This cap closes the rod end of a 10 bar air cylinder that is foamed daily. Datum: the shoulder on the barrel's end.

Behind it, the barrel is 33.7 mm outside and 32 inside, with a 20° mouth of 33.16. Its inward bead, 7.5 mm in, has a 3.85 mm section radius and a 30 mm throat. A 29.5 x 1.5 O-ring seals it. The piston stops 12 mm behind the datum, while its 16 mm sleeve reaches 7 mm ahead, through a floating seal 23 mm across and 4.4 long that needs 0.6 mm of float.

From the front enter a 12 x 14 x 15 bush (flange 18 x 1), a 12 x 19 x 4.2 rod seal, an M22x1 ring (6.5 mm long plus an 18.9 x 1.5 pilot) and a snap-in scraper, 24.9 mm over its barb and 5.15 deep. Ahead of the barb, its neck takes the first 2 mm; it is 23.9 mm across when free and needs a mouth 0.4 mm smaller. The scraper stands 2.5 mm proud; the rod's flats stop 53.8 mm ahead of the datum.

Add a G1/8 port for 14 mm hexagons. Maximum diameter 40 mm; 5,000 a year.

316 bar suits the foam, and turning gives every seal seat its finish. The body is 36 mm across and 50 mm long, which keeps the scraper 1.3 mm short of the rod's flats.

From the front the seats step down in reverse order of entry: a 23.5 mm mouth with a 25.6 mm groove for the barb, the M22 thread with its relief, a 19 mm seal seat and a 14 mm bush seat. Each part goes in with a straight push or a turn. The seal's room is 4.5 mm, so the ring lands on its shoulder without crushing it.

From the back, a 17 mm pocket, 28 mm deep, takes the sleeve and meets the port. The floating seal's groove is 5 mm long, which gives the 0.6 mm.

The O-ring groove starts 2 mm from the shoulder, ahead of the bead, to keep wash water out. Its floor is 1.2 mm from the bore, which squeezes the cord by 20%. The port's 17.2 mm spot face clears the hexagon's 16.2 mm corners.

CAD program (CadQuery, mm):

```python
"""Front cap."""

import math
import cadquery as cq

BORE = 32
LEAD, EDGE = 0.3, 0.2  # lead-in of bores and seats, broken edge
SEAL_RAMP = 20
CORD_ROOM = 1.2
CORD_GROOVE = 2.15
DRILL_POINT = 140
BARREL_D = 33.7
WALL = (BARREL_D - BORE) / 2
BEAD_AT = 7.5
BEAD_R = 3
BEAD_DEEP = 1
BEAD_CENTRE = BARREL_D / 2 - BEAD_DEEP + BEAD_R
BARREL_LEAD = 1.6  # the mouth is wider than the fitted piston seals and O-rings
CAP_D, CAP_TAPER = 36, 2.5  # a cone of that length runs down to the barrel
PORT_D = 9.73
PORT_AT, PORT_SINK = 10, 10.4
SPOT_D, SPOT_HIGH = 17.2, 16.2  # the wide spot face of ISO 1179-1, which clears a fitting's hexagon of 14
SPIGOT_D, SPIGOT_L, SPIGOT_LEAD = BORE - 0.05, 12, 1  # a cone at its root fills the barrel's lead-in
BARREL_ORING_AT = 2
POCKET_D, POCKET_DEEP = 17, 28  # takes the cushion sleeve and meets the port
MOUTH_D, SEAT_D = 21, 24  # mouth and groove of the cushion seal
MOUTH_L, SEAT_W = 1.5, 5  # their lengths
FRONT_L, RIM_R = 50, 2.5  # front face to shoulder; rounded rim
GLAND_AT, GLAND_D, GLAND_W = 2, 25.6, 3.15  # the scraper's groove
RELIEF_D, RELIEF_W = 22.4, 2  # behind the ring's thread
ROD_SEAL_D, ROD_SEAL_ROOM, ROD_SEAL_LEAD = 19, 4.5, 1.2  # open seat of the rod seal, between the ring and the bush's flange
BUSH_D = 14
BUSH_T = 1
RING_THREAD = 22
RING_L = 6.5
RING_NOSE_L = 1.5
SCRAPER_D = 23.5
RING_AT = GLAND_AT + GLAND_W
RING_FLOOR = RING_AT + RING_L
ROD_SEAL_AT = RING_FLOOR + RING_NOSE_L
BUSH_AT = ROD_SEAL_AT + ROD_SEAL_ROOM + BUSH_T
SEAT_AT = SPIGOT_L - MOUTH_L - SEAT_W


def turned(*corners):
    """A round piece, from the corners of its half section as (diameter, z)."""
    section = cq.Workplane("XZ").polyline([(d / 2, z) for d, z in corners]).close()
    return section.revolve(360, (0, 0, 0), (0, 1, 0))


def taper(length, degrees):
    """What a cone of that half angle gains in diameter."""
    return 2 * length * math.tan(math.radians(degrees))


def point(d, angle=DRILL_POINT):
    """Length of a drill's point."""
    return d / taper(1, angle / 2)


def cap_blank(length):
    """Body and spigot, with the grooves, the cushion pocket and the port."""
    root, far = BORE - 2 * CORD_ROOM, BARREL_ORING_AT + CORD_GROOVE
    floor = SPIGOT_L - POCKET_DEEP
    # Body and spigot
    cap = turned(
        (0, -length), (CAP_D, -length), (CAP_D, -CAP_TAPER), (BARREL_D, 0), (SPIGOT_D + taper(BARREL_LEAD, SEAL_RAMP), 0),
        (SPIGOT_D, BARREL_LEAD), (SPIGOT_D, SPIGOT_L - SPIGOT_LEAD), (SPIGOT_D - taper(SPIGOT_LEAD, SEAL_RAMP), SPIGOT_L), (0, SPIGOT_L))
    # Grooves for the barrel's bead and O-ring
    bead = cq.Workplane("XZ").moveTo(BEAD_CENTRE, BEAD_AT).circle(BEAD_R + WALL).revolve(360, (0, 0, 0), (0, 1, 0))
    cap = cap.cut(bead)
    cap = cap.cut(turned((root, BARREL_ORING_AT), (CAP_D, BARREL_ORING_AT), (CAP_D, far), (root, far)))
    # Cushion pocket with the groove of its seal
    cap = cap.cut(turned(
        (0, floor - point(POCKET_D)), (POCKET_D, floor), (POCKET_D, SEAT_AT), (SEAT_D, SEAT_AT), (SEAT_D, SEAT_AT + SEAT_W),
        (MOUTH_D, SEAT_AT + SEAT_W), (MOUTH_D, SPIGOT_L), (0, SPIGOT_L)))
    cap = cap.faces(">Z").edges(cq.selectors.RadiusNthSelector(0)).chamfer(LEAD)
    # Recessed port
    port = cq.Workplane("ZX", origin=(0, SPOT_HIGH, -PORT_AT))
    cap = cap.cut(port.circle(SPOT_D / 2).extrude(CAP_D / 2))
    return cap.copyWorkplane(port).cskHole(PORT_D, PORT_SINK, 90, SPOT_HIGH)


relief_at = RING_FLOOR - RELIEF_W
cap = cap_blank(FRONT_L).faces("<Z").edges().fillet(RIM_R)
# From the front: the scraper's mouth and groove, the ring's thread and relief, the rod seal's seat
cap = cap.cut(turned(
    (0, 0), (SCRAPER_D, 0), (SCRAPER_D, GLAND_AT), (GLAND_D, GLAND_AT), (GLAND_D, RING_AT),
    (RING_THREAD, RING_AT), (RING_THREAD, relief_at), (RELIEF_D, relief_at), (RELIEF_D, RING_FLOOR),
    (ROD_SEAL_D + taper(ROD_SEAL_LEAD, SEAL_RAMP), RING_FLOOR), (ROD_SEAL_D, RING_FLOOR + ROD_SEAL_LEAD), (ROD_SEAL_D, BUSH_AT),
    (0, BUSH_AT)).translate((0, 0, -FRONT_L)))
cap = cap.faces("<Z").edges(cq.selectors.RadiusNthSelector(0)).chamfer(EDGE)
# Seat of the rod bush
bush_seat = cq.Workplane("YX", origin=(0, 0, BUSH_AT - FRONT_L))
cap = cap.copyWorkplane(bush_seat).cskHole(BUSH_D, BUSH_D + 2 * LEAD, 90, FRONT_L - BUSH_AT)

result = cap
```
